We mould our own wheels for a grill cart and need the tyre, two a cart, 40,000 a year. It rolls on paving, carries up to 250 N, and stands in sun and rain for years.

Datum is the wheel's centre and mid-plane. The ground is 102 mm below the axle. The plastic rim has a seat of 82 mm radius, 38 mm wide. In its middle runs a groove 1.5 mm deep, 3 mm wide at the mouth and 2.2 mm at the floor. The cart's leg is 28 mm to one side of the mid-plane, and the tyre must clear it.

It goes on by hand, without glue, and must not creep or roll off when the cart is pushed sideways.

Solid rubber suits a slow cart: it cannot go flat. EPDM stands sun and ozone. It is compression moulded.

The bore radius is 81 mm on an 82 mm seat, so the tyre is stretched by 1.2% and grips the rim. A rib in the bore drops into the groove and holds it against side loads. Both come from the mould, so no glue is needed.

The outside radius is 102 mm. The tyre is 38 mm wide at the seat and widens to 46 mm, which leaves 5 mm to the leg. Shoulders of 12 mm radius let it ride over slab edges.

The tread has 36 pitches of diamonds, hexagons and shoulder arrows. It is only 1 mm deep with flanks sloped 30°, so a mould ring of a few segments can draw off it.

The part in CadQuery (millimetres):

```python
"""Tyre. Solid rubber, stretched over the rim. Each pitch of the tread has a diamond, two hexagons and two arrows on the shoulders."""

import math

import cadquery as cq

WHEEL_R = 102
WHEEL_W = 46
SEAT_R = 82
SEAT_W = 38
TREADS = 36
SHOULDER = 12
STRETCH = 1  # of the tyre's radius on the rim
TREAD_DEEP, TREAD_DRAFT = 1, 30  # shallow, sloped grooves leave a mould of four segments


def turned(*points):
    return cq.Workplane("XZ").polyline(points).close().revolve(360, (0, 0), (0, 1))


def bead(seat):
    """The tyre's rib, and the rim's groove for it"""
    return turned((seat + 1, -1.8), (seat - 1.5, -1.1), (seat - 1.5, 1.1), (seat + 1, 1.8))


def tyre_section(inset):
    w = WHEEL_W / 2
    r = WHEEL_R - inset
    corner = SHOULDER - inset
    return (
        cq.Workplane("XZ")
        .moveTo(SEAT_R - STRETCH, -SEAT_W / 2)
        .lineTo(SEAT_R + 3, -w)
        .lineTo(r - corner, -w)
        .tangentArcPoint((r, -w + corner), relative=False)
        .lineTo(r, w - corner)
        .tangentArcPoint((r - corner, w), relative=False)
        .lineTo(SEAT_R + 3, w)
        .lineTo(SEAT_R - STRETCH, SEAT_W / 2)
        .close()
        .revolve(360, (0, 0), (0, 1))
    )


def block(outline, height):
    """A tread block with sharp corners, wider at its root"""
    top = cq.Wire.makePolygon([cq.Vector(x, y, 0) for x, y in outline], close=True)
    root = top.offset2D(height * math.tan(math.radians(TREAD_DRAFT)), "intersection")[0]
    return cq.Solid.makeLoft([top, root.moved(cq.Location((0, 0, height)))], True)


diamond = [(0, -7.2), (4, 0), (0, 7.2), (-4, 0)]
hexagon = [(1.4, 0), (5, -6.5), (7, -6.5), (9.4, 0), (7, 6.5), (5, 6.5)]
arrow = [(-4.8, 0), (-2.4, -7), (5, -7), (2.6, 0), (5, 7), (-2.4, 7)]
crown = cq.Location(cq.Plane.named("ZY", (WHEEL_R, 0, 0)))
half_pitch = cq.Location((0, 0, 0), (0, 0, 1), 180 / TREADS)
shoulder = cq.Location(
    (WHEEL_R - SHOULDER, 0, WHEEL_W / 2 - SHOULDER), (0, 1, 0), -14
) * cq.Location(cq.Plane.named("ZY", (SHOULDER, 0, 0)))

blocks = (
    cq.Workplane(obj=block(diamond, 3).moved(crown))
    .union(cq.Workplane(obj=block(hexagon, 3).moved(half_pitch * crown)))
    .union(cq.Workplane(obj=block(arrow, 3).moved(shoulder)))
    .mirror("XY", union=True)
    .intersect(tyre_section(0))
)

carcass = tyre_section(TREAD_DEEP).union(bead(SEAT_R - STRETCH))
tread = [
    solid.moved(cq.Location((0, 0, 0), (0, 0, 1), i * 360 / TREADS))
    for i in range(TREADS)
    for solid in blocks.solids().vals()
]
tyre = carcass.val().fuse(*tread).clean()

result = cq.Workplane(obj=tyre)
```
